- Locates a survey instrument in the bow of an uncrewed boat. Users lower it in from above, through a hatch, without seeing its foot.
- Datum: middle of the instrument's foot, on a plywood shelf 12 mm thick.
- The case is up to 170 mm long, 100 mm wide and 210 mm high, weighs 9 kg, and has bottom edges bevelled 3 mm.
- Two straps, 25 mm wide, go over the case at x = ±45 and down through slots in the shelf, centred at y = ±59.5.
- A frame stands 92 mm aft of the datum.
- If the boat lies on its side, the full 88 N pushes sideways.
- Some bilge water and salt.
- 20 a year.

The straps hold the case down; the tray has to keep its foot from sliding and to guide it home blind. A pan with four upright sides does the first, and tabs that lean out above them do the second.

Inside it measures 173 x 103 mm, so the largest case has 1.5 mm of play on each side. The sides stand 40 mm high, but alone they have no lead-in: with the case's bevel they catch a foot that comes down at most 1.5 + 3 = 4.5 mm off, and beyond that it lands on the rim. That is too little for a case lowered blind, so each side has a tab at its middle, 50 mm wide, that rises 20 mm above the rim and leans out 10 mm, for a catch of 4.5 + 10 = 14.5 mm. Its corners are rounded, as hands thread the straps beside it. On the long sides the tabs stand between the straps, and the aft one leans over the frame, which is no higher than the tray's sides. Over its walls the tray is 179 mm long, which leaves 2.5 mm to the frame, and the straps pass close outside.

I bend it from 3 mm aluminium 5052, which folds without cracking at an inside radius of 3 mm. The case's bevel clears that radius, so it sits flat. The corners stay open, which saves welding and lets water out.

Four countersunk screws on 140 x 70 mm hold it to the shelf, with their heads flush under the case. Sideways, each takes 88 / 4 = 22 N. The tray is anodised all over.

The part in build123d (millimetres):

```python
"""Payload tray."""

from build123d import *

SIDES = (1, -1)  # either side of the middle, along x or y
M4_CLEAR = 4.5
PAYLOAD = (170, 100, 210)
PAYLOAD_T = 3
PAYLOAD_LIP = 40
PAYLOAD_TRAY = [size + 3 for size in PAYLOAD[:2]]
PAYLOAD_SCREWS = (140, 70)
TAB_WIDE, TAB_LONG, TAB_LEAN = 50, 20, 30  # the tabs that guide the case in: length past the bend, degrees from upright


def corners(length, width):
    return [(i * length / 2, j * width / 2) for i in SIDES for j in SIDES]


def tray(size, thick, high, screws):
    """A sheet with four sides bent up; size is taken between them."""
    length, width = size
    with BuildPart() as pan:
        for plane, across, along in ((Plane.YZ, width, length), (Plane.XZ, length, width)):
            with BuildSketch(plane):
                RectangleRounded(across + 2 * thick, 2 * high, 2 * thick, align=(Align.CENTER, Align.MIN))
                with Locations((0, thick)):
                    RectangleRounded(across, 2 * high, thick, align=(Align.CENTER, Align.MIN), mode=Mode.SUBTRACT)
                split(bisect_by=Plane.XZ.offset(-high), keep=Keep.TOP)
            extrude(amount=along / 2 - thick, both=True)
        with Locations(*((x, y, thick) for x, y in screws)):
            CounterSinkHole(M4_CLEAR / 2, 4, counter_sink_angle=90)
    return pan.part


def guide_tab(thick):
    """It stands on a side's rim, its inner face at x = 0, and leans outward from a bend just above the rim."""
    with BuildPart() as tab:
        with BuildSketch(Plane.XZ) as section:
            Rectangle(thick, thick, align=(Align.MIN, Align.MIN))
            with Locations((0, thick)):
                Rectangle(thick, TAB_LONG, rotation=-TAB_LEAN, align=(Align.MIN, Align.MIN))
            fillet(section.vertices().sort_by_distance((0, thick))[0], 2 * thick)
            fillet(section.vertices().sort_by_distance((thick, thick))[0], thick)
        extrude(amount=TAB_WIDE / 2, both=True)
        fillet(tab.faces().sort_by(Axis.Z)[-1].edges().sort_by(SortBy.LENGTH)[:2], 2 * thick)
    return tab.part


PAYLOAD_PAN = (PAYLOAD_TRAY, PAYLOAD_T, PAYLOAD_LIP, corners(*PAYLOAD_SCREWS))

with BuildPart() as payload_tray:
    add(tray(*PAYLOAD_PAN))
    for k, size in enumerate(PAYLOAD_TRAY * 2):  # fore, port, aft, starboard
        add(Rot(0, 0, 90 * k) * Pos(size / 2, 0, PAYLOAD_LIP) * guide_tab(PAYLOAD_T))

result = payload_tray.part
```
